This lid closes the battery opening on top of a small FPV aircraft, lets in cooling air and is lifted off by hand before every flight. Measured aft from the nose (y) and up from the belly datum (z), the fuselage offers it sills at z = 80 from y = 74 to 163 and at z = 89 from y = 188 to 268. The opening between them is 80 mm wide and runs from about y = 77 to 260. Four 6 x 3 mm magnets sit in the sills, 45.5 mm either side of centre at y = 110 and 235; each pair holds 9 N. The lid continues the fuselage's skin, whose crown rises from z = 103 at y = 100 to 110 at y = 200. It carries a 3 mm thick pull tab from y = 228 to 265, and a 45 x 31.5 mm inlet plate that rises aft at 15 degrees from y = 118, z = 92. Suction at 110 km/h is about 15 N. We need 5,000 a year.

The lid must sit flush, stay on against 15 N and survive being dropped on gravel. Steam-moulded EPP does that at little mass, and four magnet pairs give 36 N.

A lip 5 mm deep follows both sills and drops into the opening, so the magnets only have to hold the lid down. A 0.3 mm seam runs round the edge. Hollows from below leave about 5 mm of foam at the thinnest, under the recessed top panel.

The air well is a grooved ramp that dives under the inlet plate's front edge into a duct 39 mm wide. The plate rests on 3 mm ledges at each side and forms the duct's roof. Without the plate, the duct is open from above and below, so the two halves of the mould can shape it without slides.

The pull tab's slot is about 7 to 9 mm deep, to give the glue some area.

The model, in CadQuery:

```python
"""Canopy."""

import math
import cadquery as cq

DRAFT = 2  # on the walls of the foam mouldings
SHUT_OFF = 3  # on openings, where the mould's halves meet
GLUE = 0.1  # bond line in a pocket or slot
GATE_ROOM = 0.6  # in a pocket, for what is left of a moulding's gate
FUSELAGE = [
    (0, 10, 26, 65, 72, 2.6, 4, 1, 1), (3, 23, 24, 65, 76, 2.6, 4.5, 1, 1), (8, 37, 22, 65, 78, 2.6, 5, 3, 2),
    (17, 50, 19, 63, 81, 2.6, 5, 8, 4), (34, 57, 13, 60, 88, 2.6, 5, 12, 6), (64, 61, 5, 57, 96, 2.6, 4.8, 12, 8),
    (100, 63, 2, 57, 103, 2.5, 4.6, 10, 8), (150, 64, 2, 60, 107, 2.3, 4.5, 6, 6), (200, 64, 2, 63, 110, 2.3, 4, 2, 2),
    (250, 64, 4, 62, 110, 2.3, 3.7, 1, 1), (300, 63, 8, 60, 107, 2.3, 3.4, 1, 1), (340, 62, 10, 58, 105, 2.2, 3.4, 1, 1),
    (415, 58, 12, 55, 95, 2.2, 3.3, 2, 1), (500, 50, 20, 52, 84, 2.2, 3, 8, 1), (575, 43, 29, 48, 73, 2.1, 2.6, 18, 1)]
MOUTH, MOUTH_HALF = (75, 262), 40  # opening under the canopy
FRONT_SILL = 80
REAR_SILL = 89
SEAM = 0.3
CANOPY_SEAT = [(52, 125), (55, 88), (61, 83), (74, FRONT_SILL), (163, FRONT_SILL), (188, REAR_SILL), (268, REAR_SILL), (276, 95), (278, 125)]
CANOPY_HOLLOWS = [((-34, 34, 82, 102), 90), ((-34, 34, 110, 170), 86), ((-34, 34, 155, 254), 96), ((-28, 28, 172, 222), 99.5)]  # x and y from and to, roof
LIP = 5  # depth of the hatches' locating lips
INLET_HALF, RAMP, INLET_LEDGE = 22.5, ((84, 101.5), (106, 95.5)), 3
INLET_LIP = [(150.2, 103), (151.5, 104.3), (154, 105), (163, 105.2)]  # rounded rear edge of the well
INLET_PLATE_FOOT, INLET_PLATE_SLOPE, INLET_PLATE_L = (118, 92), 15, 32
DUCT_FOOT, DUCT_REAR = (110, 84), 145  # the ramp dives under the plate's front edge, and leaves a mouth of 10 x 39
RAMP_GROOVES, RAMP_PITCH = 7, 5.5
TOP_PANEL = (24, (160, 103.6), (246, 109.2))  # half width, front and rear of its floor
GPS_PAD, GPS_MARKS = (36, 40, 187), (-9, 0, 9)  # width, length, middle; x of its grooves
PULL = [(0, 0), (17, 14), (35, 14), (37, 11), (37, 0)]
PULL_AT, PULL_T, PULL_ROOT = (228, 110), 3, 8
MAGNET_D, MAGNET_T = 6, 3
CANOPY_MAGNET_X = 45.5
CANOPY_MAGNET_Y = (110, 235)


def eased(rows, at):
    """The row at that place, on curves that pass through the given rows and never overshoot them."""
    rates = [[(v - u) / (b[0] - a[0]) for u, v in zip(a, b)] for a, b in zip(rows, rows[1:])]
    slopes = [rates[0], *([2 * p * q / (p + q) if p * q > 0 else 0 for p, q in zip(a, b)] for a, b in zip(rates, rates[1:])), rates[-1]]
    k = max(i for i, row in enumerate(rows[:-1]) if row[0] <= at)
    h = rows[k + 1][0] - rows[k][0]
    t = (at - rows[k][0]) / h
    return [(1 + 2 * t) * (1 - t) ** 2 * a + t * (1 - t) ** 2 * h * p + t * t * (3 - 2 * t) * b + t * t * (t - 1) * h * q
            for a, b, p, q in zip(rows[k], rows[k + 1], slopes[k], slopes[k + 1])]


def drafted(at, x0, x1, y0, y1, depth, draft=DRAFT, radius=0):
    """A block on that workplane, which narrows by the draft (or widens, if it is negative)."""
    inset = abs(depth) * math.tan(math.radians(draft))
    ends = []
    for i in (0, inset):
        end = cq.Sketch().rect(x1 - x0 - 2 * i, y1 - y0 - 2 * i)
        ends.append(end.vertices().fillet(radius - i) if radius else end)
    return (
        at.center((x0 + x1) / 2, (y0 + y1) / 2)
        .placeSketch(ends[0], ends[1].moved(cq.Location((0, 0, depth))))
        .loft(ruled=True)
    )


def hull_section(y, half, belly, crease, crown, full_above, full_below, lean_above, lean_below):
    """Two arcs that meet in the crease. Each has a slight ridge on the centre plane: draft for the fuselage, which is moulded as a left and a right half."""
    edges = []
    for high, power, lean in ((crown - crease, full_above, lean_above), (belly - crease, full_below, lean_below)):
        fine = []
        for k in range(401):
            rise, out = math.sin(k * math.pi / 400) ** (2 / power) * (0 < k < 400), math.cos(k * math.pi / 400)
            x = (half - math.tan(math.radians(lean)) * abs(high) * rise) * math.copysign(abs(out) ** (2 / power), out)
            fine.append(cq.Vector(x, y, crease + rise * (high - math.copysign(0.02 * x, high))))
        run = [0]
        for a, b in zip(fine, fine[1:]):
            run.append(run[-1] + (b - a).Length)
        points = [fine[0]]
        for k in range(1, 20):
            s = run[-1] * k / 20
            i = sum(r <= s for r in run) - 1
            points.append(fine[i] + (fine[i + 1] - fine[i]) * ((s - run[i]) / (run[i + 1] - run[i])))
        points.append(fine[-1])
        edges.append(cq.Edge.makeSpline(points, parameters=list(range(21))))
    return cq.Wire.assembleEdges(edges)


def fuselage_skin():
    places = [0, 1.5, 3.5, 6, 9, 13, 18, 25, 34, 45, 58, 73, 90, *range(110, 560, 25), 555, FUSELAGE[-1][0]]
    return cq.Workplane(obj=cq.Solid.makeLoft([hull_section(*eased(FUSELAGE, y)) for y in places]))


def seat(points, gap):
    """The room of a hatch, right across the fuselage; its sills fall away from the centre by one degree."""
    wires = [
        cq.Workplane("YZ", origin=(x, 0, 0))
        .polyline(points)
        .close()
        .offset2D(abs(x) * math.tan(math.radians(1)) - gap, "intersection")
        .val()
        for x in (-80, 0, 80)
    ]
    return cq.Workplane(obj=cq.Solid.makeLoft(wires, True))


def sill(height, x):
    return height - x * math.tan(math.radians(1))


def canopy_lip():
    """It follows both sills."""
    sills = CANOPY_SEAT[3:7]
    band = (
        cq.Workplane("YZ")
        .polyline([*((y, z - LIP) for y, z in sills), *((y, z + 2) for y, z in sills[::-1])])
        .close()
        .extrude(60, both=True)
    )
    top = cq.Workplane("XY", origin=(0, 0, REAR_SILL + 4))
    return drafted(top, 0.3 - MOUTH_HALF, MOUTH_HALF - 0.3, MOUTH[0] + 2.2, MOUTH[1] - 2.2, -30, DRAFT, 6).intersect(band)


def canopy_hollows():
    return [drafted(cq.Workplane("XY", origin=(0, 0, roof - 30)), *plan, 30, SHUT_OFF, 7) for plan, roof in CANOPY_HOLLOWS]


def canopy_inlet():
    """The well that lets air in: a ramp, the duct that it leads into, and a sloping seat for the inlet plate, which is the duct's roof."""
    (y0, z0), (y1, z1) = RAMP
    slope = math.radians(INLET_PLATE_SLOPE)
    foot, head = (
        (INLET_PLATE_FOOT[0] + v * math.cos(slope), INLET_PLATE_FOOT[1] + v * math.sin(slope))
        for v in (-1, INLET_PLATE_L + 0.3)
    )
    half, rear = INLET_HALF - INLET_LEDGE, INLET_LIP[-1][0]
    well = (
        cq.Workplane("YZ")
        .polyline([(y0, z0), (y1, z1), foot, head, *INLET_LIP, (rear, 116), (y0, 116)])
        .close()
        .extrude(30, both=True)
        .intersect(drafted(cq.Workplane("XY", origin=(0, 0, 88)), -INLET_HALF, INLET_HALF, y0 - 5, rear + 8, 30, -6))
    )
    duct = (
        cq.Workplane("YZ")
        .polyline([(y1 - 0.5, z1 + 0.8), DUCT_FOOT, (DUCT_FOOT[0] + 2, 74), (DUCT_REAR, 74), (DUCT_REAR + 1, 104), (y1 - 0.5, 104)])
        .close()
        .extrude(half, both=True)
    )
    way = cq.Vector(0, y1 + 3 - y0, z1 - 0.7 - (z0 + 0.4))
    grooves = (
        cq.Workplane(cq.Plane((0, y0, z0 + 0.4), (1, 0, 0), way))
        .rarray(RAMP_PITCH, 1, RAMP_GROOVES, 1)
        .circle(3 / 2)
        .extrude(way.Length)
    )
    return well.union(duct).union(grooves)


def canopy_magnet_seats():
    return [
        cq.Workplane("XY", origin=(0, 0, sill(z, CANOPY_MAGNET_X) - 1))
        .pushPoints([(-CANOPY_MAGNET_X, y), (CANOPY_MAGNET_X, y)])
        .circle((MAGNET_D + GLUE) / 2)
        .extrude(MAGNET_T + 1)
        for y, z in zip(CANOPY_MAGNET_Y, (FRONT_SILL, REAR_SILL))
    ]


half, (y0, z0), (y1, z1) = TOP_PANEL
floor = cq.Plane((0, y0, z0), (1, 0, 0), (0, z0 - z1, y1 - y0))
pad = cq.Plane(floor.toWorldCoords((0, GPS_PAD[2] - y0, 0)), floor.xDir, floor.zDir)
panel = (
    drafted(cq.Workplane(floor), -half, half, 0, y1 - y0, 8, -25)
    .cut(drafted(cq.Workplane(pad).workplane(offset=-0.5), -GPS_PAD[0] / 2, GPS_PAD[0] / 2, -GPS_PAD[1] / 2, GPS_PAD[1] / 2, 2, 20))
    .union(cq.Workplane(pad).workplane(offset=0.7).pushPoints([(x, 1) for x in GPS_MARKS]).rect(1.4, 26).extrude(2.3))
)

pull_floor = PULL_AT[1] - PULL_ROOT - GATE_ROOM
pull_slot = (
    cq.Workplane("XY")
    .box(PULL_T + GLUE, PULL[-1][0] + 2 * GLUE, 120 - pull_floor, centered=(True, False, False))
    .translate((0, PULL_AT[0] - GLUE, pull_floor))
)

canopy = fuselage_skin().intersect(seat(CANOPY_SEAT, SEAM)).union(canopy_lip())
for room in (*canopy_hollows(), canopy_inlet(), panel, pull_slot, *canopy_magnet_seats()):
    canopy = canopy.cut(room)

result = canopy
```
